Three alike planetary stages, each 4.6 mm long, are stacked in a toy motor's housing, and each needs a fixed ring, so 120,000 are wanted a year. The housing's bore is 25.6 mm at its inner end and widens at 0.55 degrees toward the open end, with two opposite keyways 3.2 mm wide that reach 13.5 mm from the axis; from the front of each stage, a carrier disc 20 mm across turns between 0.1 and 1.3 mm and must be kept central, and three PA6 planets with 14 teeth of module 0.5 run between 2.0 and 4.5 mm, 7.5 mm from the axis, round a 16-tooth sun. When the motor stalls, the last ring has to hold 0.104 N m against turning; the space is closed and greased.

Sun and planets settle the tooth count: 16 + 2 x 14 = 44. What remains is how to hold the ring and centre the carrier.

- **Land:** the first 1.4 mm is a plain bore of 20.2 mm, in which the carrier's rim runs with 0.2 mm of play. Ring and land are one piece, so the carrier is centred on the teeth that its planets mesh with.
- **Teeth:** they fill the other 3.2 mm, longer than the planets are wide.
- **Outside:** 25.4 mm, which leaves about 1.1 mm of wall behind the tooth gaps.
- **Keys:** two, 3 mm wide and reaching to 13.4 mm. At stall each takes 104/(2 x 13) = 4 N.

Moulded acetal runs well against PA6 planets. The core forms the teeth and draws out of their open end; the cavity forms the outside. The gate is a pin point on the face of the land. In the second and third stages this face lies against the ring in front, whose planets end only 0.1 mm short of it: on a flat face, a scar that stands 0.1 to 0.3 mm proud would hold the rings apart or rub on the planets. So the gate has a dimple, 2 mm across and 0.5 mm deep, in line with a key and 11.7 mm from the axis. The scar stays at least 0.2 mm below the face, and 0.9 mm of the land is left under the dimple.

CAD program (FreeCAD, mm):

```python
"""Ring gear."""

import FreeCAD as App
import Part
from FreeCAD import Vector
from math import acos, cos, degrees, hypot, pi, radians, sin, sqrt, tan

DRAFT = 0.55
PLAY = 0.2  # running clearance, and the room left in a stack of mouldings
PRESSURE_ANGLE = 20


def polar(r, angle, z=0):
    return Vector(r * cos(radians(angle)), r * sin(radians(angle)), z)


def gear_outline(module, teeth, backlash, addendum=1, dedendum=1.25, z=0):
    """Involute teeth, the first on +x."""
    angle, pitch_r = radians(PRESSURE_ANGLE), module * teeth / 2
    base, tip, root = pitch_r * cos(angle), pitch_r + module * addendum, pitch_r - module * dedendum
    thickness = module * pi / 2 - backlash / 2

    def half_angle(r):
        at_r = acos(min(base / r, 1))
        return degrees(thickness / (2 * pitch_r) + tan(angle) - angle - tan(at_r) + at_r)

    flank = (root, (root + tip) / 2, tip)
    edges = []
    for k in range(teeth):
        mid, following = 360 * k / teeth, 360 * (k + 1) / teeth
        up = [polar(r, mid - half_angle(r), z) for r in flank]
        down = [polar(r, mid + half_angle(r), z) for r in flank[::-1]]
        edges += [
            Part.Arc(*up).toShape(),
            Part.LineSegment(up[-1], down[0]).toShape(),
            Part.Arc(*down).toShape(),
            Part.LineSegment(down[-1], polar(root, following - half_angle(root), z)).toShape(),
        ]
    return Part.Face(Part.Wire(edges))


FINE_MODULE, FINE_BACKLASH = 0.5, 0.12
RING_Z = 44
RING_R = 12.7
RING_LAND = 1.4
STAGE_L = 4.6
KEY_W, KEY_R = 3, 13.4
KEY_ROOT_R = 0.001  # all but sharp at the wide end of the draft
CARRIER_D = 20
GATE_R, GATE_DIMPLE_D = 11.7, 2
SCAR_ROOM = 0.5  # over the scar of the gate


def keyed(radius, inset, z):
    """A circle with the two keys that keep the ring from turning."""
    r, key_x, key_y = radius - inset, KEY_R - inset, KEY_W / 2 - inset
    # the roots of the keys are rounded about fixed centres
    root_r = KEY_ROOT_R + inset
    cy = KEY_W / 2 + KEY_ROOT_R
    centre_r = radius + KEY_ROOT_R
    cx = sqrt(centre_r**2 - cy**2)
    ax, ay = cx * r / centre_r, cy * r / centre_r
    dx, dy = cx / centre_r, cy / centre_r + 1
    mx, my = cx - root_r * dx / hypot(dx, dy), cy - root_r * dy / hypot(dx, dy)

    edges = []
    for side in (1, -1):
        def point(x, y):
            return Vector(side * x, side * y, z)

        edges += [
            Part.LineSegment(point(key_x, key_y), point(cx, key_y)).toShape(),
            Part.Arc(point(cx, key_y), point(mx, my), point(ax, ay)).toShape(),
            Part.Arc(point(ax, ay), point(0, r), point(-ax, ay)).toShape(),
            Part.Arc(point(-ax, ay), point(-mx, my), point(-cx, key_y)).toShape(),
            Part.LineSegment(point(-cx, key_y), point(-key_x, key_y)).toShape(),
            Part.LineSegment(point(-key_x, key_y), point(-key_x, -key_y)).toShape(),
        ]
    return Part.Wire(edges)


def make_ring_gear():
    """One stage: a plain land for the carrier below z = 0, then the teeth."""
    slope = tan(radians(DRAFT))
    body = Part.makeLoft([keyed(RING_R, 0, -STAGE_L), keyed(RING_R, STAGE_L * slope, 0)], True, True)

    teeth = gear_outline(FINE_MODULE, RING_Z, -FINE_BACKLASH, addendum=1.25, dedendum=0.6, z=-RING_LAND)
    body = body.cut(teeth.extrude(Vector(0, 0, -STAGE_L)))
    body = body.cut(Part.makeCylinder((CARRIER_D + PLAY) / 2, 2 * STAGE_L, Vector(0, 0, -STAGE_L)))

    # the gate's dimple, in line with a key
    dimple_r = GATE_DIMPLE_D / 2
    dimple = Part.makeCone(dimple_r - SCAR_ROOM * slope, dimple_r, SCAR_ROOM, Vector(GATE_R, 0, -SCAR_ROOM))
    return body.cut(dimple)


result = make_ring_gear()
Part.show(result)
```
